Two short posts on the top beam of a rowing machine each hold the inner bearing of a swinging lever, so 600 are needed a year. Taking the beam's flat top as the datum, the axle's centre is 130 mm up, and the beam is 75 mm wide from front to back. The bearing is a bought flange unit, 68 mm wide and 130 mm tall, with two M12 bolts 99 mm apart, one above and one below the axle. The bolts are tightened to 50 N·m through 18 mm spacer tubes. The lever pulls the bearing rearward with about 1 kN at every stroke. A 3 mm cap will close the top.

Strength hardly matters here: 1,000 × 130 = 130 N·m at the foot is about 9 MPa in a 75 × 50 × 3 tube. The bearing decides the section. Its flange is 68 wide and lies within the tube's 75 side, which also matches the beam's width for welding.

The post is S235 box tube, sawn square at both ends to 214. The flange reaches 195 above the beam, so 19 of tube is left above it.

Bolt holes are drilled at 80.5 and 179.5 from the foot, through both 75 faces. They are 18.25 across for the spacer tubes, with a groove opening to 22 for a weld that is ground flush, because the bearing must seat flat. The post is welded to the beam and powder coated with it.

The model, in CadQuery:

```python
"""Inner post. X runs up the post from the beam's flat top at X = 0, and Y from front to back.

BEAM_HEIGHT (to the beam's middle), AXLE_HEIGHT and POST_TOP (with the cap) are heights above the floor.
"""

import cadquery as cq

DEEP, THIN, WALL, CORNER = 75, 50, 3, 5
CAP = 3
CRUSH_HOLE = 18.25
CRUSH_GROOVE = 22
BEAM_HEIGHT = 1440
POST_TOP, AXLE_HEIGHT = 1682, 1595
BEARING_BOLTS = 99

FOOT = BEAM_HEIGHT + THIN / 2
LENGTH = POST_TOP - CAP - FOOT

bore = (
    cq.Workplane("YZ")
    .rect(DEEP - 2 * WALL, THIN - 2 * WALL)
    .extrude(LENGTH)
    .edges("|X")
    .fillet(CORNER - WALL)
)

post = (
    cq.Workplane("YZ")
    .rect(DEEP, THIN)
    .extrude(LENGTH)
    .edges("|X")
    .fillet(CORNER)
    .cut(bore)
)

# Countersunk crush holes for the bearing bolts, through both wide walls
for side in (">Z", "<Z"):
    post = (
        post.faces(side)
        .workplane(origin=(AXLE_HEIGHT - FOOT, 0, 0))
        .rarray(BEARING_BOLTS, 1, 2, 1)
        .cskHole(CRUSH_HOLE, CRUSH_GROOVE, 90, depth=WALL + 2)
    )

result = post
```
